Design the endless rubber track for a 69 kg yard robot that drives on lawns, paving and snow, and turns by skidding. It will be bought in pairs, 6,000 pieces a year.

Datum: the line between the axles, which are 366 mm apart, and the track's middle plane.

- Cords: an endless steel-cord ply, 84 mm wide and 1.2 mm thick with 28 cords, running at 97 mm radius.
- Sprocket: rim radius 93 mm, 54 mm wide. Each side has ten pockets from 12 mm off the middle outward, staggered by half a pitch. They are about 16 mm wide at the rim and 11 mm at 80 mm radius, and end at 77.7 mm.
- Idler: plain rim, 93 mm radius, 24 mm wide.
- Rails: 22 mm wide, 91 mm above and below the axle line; their feet are 50 mm wide and end at 71 mm.

Pull in one run: up to 1,345 N. Axle height on the ground: 114 mm. Width: at most 140 mm.

The loop at the cords is 2 × 366 + 2π × 97 = 1,341.5 mm, which is almost exactly 22 pitches of 61 mm. The cords carry the pull, 1,345 / 28 = 48 N each, so the natural rubber only has to grip, bend and wear.

Each pitch has one lug in either row, 12 mm thick at its foot, 4 mm at its tip and 17 mm deep from the cords. The rows start 13 mm from the middle and leave a lane for idler and rails. Because they are staggered and get lower outward, two meshing core halves can draw out sideways.

The track is 120 mm wide and 21 mm thick, with rounded shoulders that ease skid turns on turf. Grooves 3.5 mm deep cross the tread between finer wavy ones. Their walls slope by 33° and the rubber yields a little, so the four outer mould segments can draw off the curves.

Notches inside are left by ribs that hold the ply's edges during curing. Cured in its oval, the track prefers one position and cogs somewhat.

The model, in FreeCAD:

```python
"""Track."""

import math
import FreeCAD as App
import Part
from FreeCAD import Vector

WAYS = (-1, 1)  # right, left
WHEELBASE = 366
AXLE_Z = 114
TRACK_WIDTH = 120
AXLE_X = WHEELBASE / 2
WHEEL_R = 93
TRACK_SHOULDER = (16, 30, 11)
PITCH_R, TRACK_BED = 97, (44, 56)  # the cords lie at the pitch radius; the inner face covers them, and slopes out to that radius between these distances from the middle
RUN_PITCHES, TEETH = 6, 10
PITCH, LUGS = WHEELBASE / RUN_PITCHES, 2 * RUN_PITCHES + TEETH
LUG_SECTIONS = [(13, 12, 4, 17), (20, 11.5, 3.6, 16), (55, 4, 2.5, 1)]  # from the middle: foot, tip, height over the pitch line
TREAD_STEP = [(10, -64), (10, 1), (-1, 8), (-1, 64), (-10, 64), (-10, 1), (1, -6), (1, -64)]
TREAD_DEPTH, TREAD_DRAFT, SIPE_DEPTH, SIPE_WIDTH, SIPE_SWING, SIPE_WAVE, NICKS = 3.5, 33, 2.5, 3, 2.5, 16, 4
CORD_PLY, PLY_REST = (84, 1.2), (3, 1)  # width, thickness; the notches left by the ribs on which its cordless edges rest in the mould: width, lap

X_AXIS, Y_AXIS, Z_AXIS = Vector(1, 0, 0), Vector(0, 1, 0), Vector(0, 0, 1)


def side(y):
    """The plane at y, sketched in x and z; its normal is -y."""
    return App.Placement(Vector(0, y, 0), App.Rotation(X_AXIS, 90))


def level(z):
    return App.Placement(Vector(0, 0, z), App.Rotation())


def beside(points, by):
    """The corners of a closed line that runs parallel to points, by so much to their left."""
    corners, out = [Vector(u, v, 0) for u, v in points], []
    for k, corner in enumerate(corners):
        ways = [(corner - corners[k - 1]).normalize(), (corners[(k + 1) % len(corners)] - corner).normalize()]
        shift = (ways[0] + ways[1]) * (by / (1 + ways[0].dot(ways[1])))
        out.append((corner.x - shift.y, corner.y + shift.x))
    return out


def outline(plane, points, inset=0):
    """The corners of a polygon on plane, moved in by inset; the first one comes again at the end."""
    clockwise = sum(a[0] * b[1] - a[1] * b[0] for a, b in zip(points, points[1:] + points[:1])) < 0
    corners = [plane.multVec(Vector(u, v, 0)) for u, v in beside(points[::-1] if clockwise else points, inset)]
    return corners + corners[:1]


def span(u0, u1, v0, v1):
    return [(u0, v0), (u1, v0), (u1, v1), (u0, v1)]


def on_track(pitches, r):
    """The plane at radius r, so many pitches round the track from its top rear lug; its normal points outward."""
    half = RUN_PITCHES + TEETH / 2
    turn, along = divmod(pitches, half)
    angle = max(along - RUN_PITCHES, 0) * 360 / TEETH
    end = App.Placement(Vector(), App.Rotation(Y_AXIS, 180 * turn))
    spot = App.Placement(Vector(min(along, RUN_PITCHES) * PITCH - AXLE_X, 0, 0), App.Rotation(Y_AXIS, angle))
    return end * spot * level(r)


def lug_places(way):
    """The outer row of lugs, or the inner one, which is staggered so that the core halves draw out sideways"""
    facing = App.Placement(Vector(), App.Rotation(Z_AXIS, 90 - 90 * way))
    return [on_track(k + (1 - way) / 4, PITCH_R) * facing for k in range(LUGS)]


def copies(shape, places):
    """A copy of shape at each of the places."""
    return [shape.transformed(place.toMatrix()) for place in places]


def groove(points, depth):
    """A groove in a tread that lies at z = 0; it has the outline at half its depth, and sloping walls."""
    slope = math.tan(math.radians(TREAD_DRAFT))
    low, high = [outline(level(z), points, -slope * (z + depth / 2)) for z in (-depth, 1)]
    walls = [[a, b, d, c, a] for a, b, c, d in zip(low, low[1:], high, high[1:])]
    return Part.Solid(Part.Shell([Part.Face(Part.makePolygon(corners)) for corners in [low, high] + walls]))


def section_arc(y, z, r, start, size):
    """An arc about (y, z) in the plane of the front axle."""
    angles = [math.radians(start + size * part) for part in (0, 0.5, 1)]
    return Part.Arc(*[Vector(AXLE_X, y + r * math.cos(a), z + r * math.sin(a)) for a in angles]).toShape()


def section_line(y, z):
    """A line across the middle at z, from y to -y, in the plane of the front axle."""
    return Part.LineSegment(Vector(AXLE_X, y, z), Vector(AXLE_X, -y, z)).toShape()


def make_slot(r, width):
    """A solid round both axles, with radius r at its ends."""
    y = -width / 2
    wire = Part.Wire([
        Part.LineSegment(Vector(-AXLE_X, y, r), Vector(AXLE_X, y, r)).toShape(),
        Part.Arc(Vector(AXLE_X, y, r), Vector(AXLE_X + r, y, 0), Vector(AXLE_X, y, -r)).toShape(),
        Part.LineSegment(Vector(AXLE_X, y, -r), Vector(-AXLE_X, y, -r)).toShape(),
        Part.Arc(Vector(-AXLE_X, y, -r), Vector(-AXLE_X - r, y, 0), Vector(-AXLE_X, y, r)).toShape(),
    ])
    return Part.Face(wire).extrude(Vector(0, width, 0))


def make_cord_ply():
    width, thick = CORD_PLY
    return make_slot(PITCH_R + thick / 2, width).cut(make_slot(PITCH_R - thick / 2, width))


def make_track():
    half, (crest_r, turn, edge_r) = TRACK_WIDTH / 2, TRACK_SHOULDER
    crest_y = half - edge_r - (crest_r - edge_r) * math.sin(math.radians(turn))
    edge_z = AXLE_Z - crest_r + (crest_r - edge_r) * math.cos(math.radians(turn))
    zigzag = [(SIPE_SWING * (-1) ** k, SIPE_WAVE * (k - 2.5)) for k in range(6)]
    sipe = [(u - SIPE_WIDTH / 2, v) for u, v in zigzag] + [(u + SIPE_WIDTH / 2, v) for u, v in reversed(zigzag)]
    lug = Part.makeLoft([Part.makePolygon(outline(side(y), [(-foot / 2, 1), (-tip / 2, -high), (tip / 2, -high), (foot / 2, 1)])) for y, foot, tip, high in LUG_SECTIONS], True, True)
    step, wave = groove(TREAD_STEP, TREAD_DEPTH), groove(sipe, SIPE_DEPTH)
    nicks = [groove(span(-SIPE_WIDTH / 2, SIPE_WIDTH / 2, way * (half - 16), way * (half - 2)), SIPE_DEPTH) for way in WAYS]
    rest_y = CORD_PLY[0] / 2 - PLY_REST[1]
    rest = Part.makeBox(PLY_REST[0], half - rest_y, 5, Vector(-PLY_REST[0] / 2, -half, -5.3))

    crest = section_arc(crest_y, AXLE_Z - crest_r, crest_r, 90, -turn)
    edge = section_arc(half - edge_r, edge_z, edge_r, 90 - turn, turn - 90)
    flank = Part.makePolygon([Vector(AXLE_X, y, z) for y, z in [(half, edge_z), (half, PITCH_R), (TRACK_BED[1], PITCH_R), (TRACK_BED[0], WHEEL_R)]])
    left = [crest, edge] + flank.Edges
    right = [e.mirror(Vector(), Y_AXIS) for e in reversed(left)]
    section = Part.Face(Part.Wire(left + [section_line(TRACK_BED[0], WHEEL_R)] + right + [section_line(-crest_y, AXLE_Z)]))

    run = section.extrude(Vector(-WHEELBASE, 0, 0))
    bend = section.revolve(Vector(AXLE_X, 0, 0), Y_AXIS, 180)
    track = run.multiFuse([bend] + [s.rotated(Vector(), Y_AXIS, 180) for s in (run, bend)]).removeSplitter()
    track = track.multiFuse(copies(lug, lug_places(-1) + lug_places(1)))
    track = track.cut(copies(step, [on_track(k, AXLE_Z) for k in range(LUGS) if k != RUN_PITCHES]))  # the tread has no step right above the front axle
    track = track.cut(copies(wave, [on_track(k + part, AXLE_Z) for k in range(LUGS) for part in (0.36, 0.64)]))
    nick_places = [on_track(k + 0.5 + (n - (NICKS - 1) / 2) * 0.15, AXLE_Z) for k in range(LUGS) for n in range(NICKS)]
    track = track.cut([cutter for nick in nicks for cutter in copies(nick, nick_places)])
    track = track.cut(copies(rest, lug_places(-1)[::2] + lug_places(1)[::2]))  # each opposite a lug
    return track.cut(make_cord_ply())


result = make_track()
Part.show(result)
```
